When someone pushes an artificial thumb aside, a clutch must slip before the gears break. This part presses one side of the clutch wheel.

1. Wheel: bronze, with a conical seat 10 mm across at its face, narrowing at 20° to the axis, 1.9 mm deep.
2. Shaft: 4 mm round with two flats 3.0 mm apart. The part turns with the shaft but slides along it.
3. Disc springs, 8 mm outside and 4.2 mm bore, push on its back with 460 N, 630 N at most.
4. It passes on half of the 1 N m at which the clutch slips, in grease, friction about 0.08.
5. It must not jam in the seat, or bottom in it as the bronze wears.
6. The room round it is 14.4 mm in diameter.

Quantity: 120 a year.

The seat calls for a matching male cone with 20° flanks, starting at 10 mm. I make it 1.6 mm long, so it ends 0.3 mm above the seat's floor and can follow wear. Its mean radius is 4.7 mm: 0.08 × 460 × 4.7 / sin 20° = 0.5 N m, the half it must carry. Friction of 0.08 corresponds to 4.6°, far below 20°, so the cone doesn't jam.

Behind the cone is a plain disc, 10 mm across and 1 mm thick, which gives the 8 mm springs a full flat seat.

The bore is 4.1 mm with flats 3.1 mm apart. That leaves 0.05 mm on each side for sliding, and the flats take the torque without a separate key. The outside is turned from stainless 303; a broach forms the flats, which a drill can't.

The part in FreeCAD (millimetres):

```python
"""Clutch pressure cone."""

from math import radians, tan

import FreeCAD as App
import Part
from FreeCAD import Vector

SPINDLE_BUSH = (4, 5.6, 2.6, 7, 0.6)
CLUTCH_D = 10
CONE_ANGLE = 20
CONE_L = 1.6
PRESSURE_T = 1
SPINDLE_FLAT = 1.5


def d_section(d, flat, height):
    """A round bar with a flat on either side."""
    bar = Part.makeCylinder(d / 2, height)
    return bar.common(Part.makeBox(2 * flat, 2 * d, height, Vector(-flat, -d, 0)))


def cone_d(depth):
    """The clutch cone's diameter at that depth in the wheel."""
    return CLUTCH_D - 2 * depth * tan(radians(CONE_ANGLE))


PRESSURE_BORE = (SPINDLE_BUSH[0] + 0.1, SPINDLE_FLAT + 0.05)

d, flat = PRESSURE_BORE
cone = Part.makeCylinder(CLUTCH_D / 2, PRESSURE_T)
cone = cone.fuse(Part.makeCone(CLUTCH_D / 2, cone_d(CONE_L) / 2, CONE_L, Vector(0, 0, PRESSURE_T)))
cone = cone.removeSplitter()
cone = cone.cut(d_section(d, flat, PRESSURE_T + CONE_L))

result = cone
Part.show(result)
```
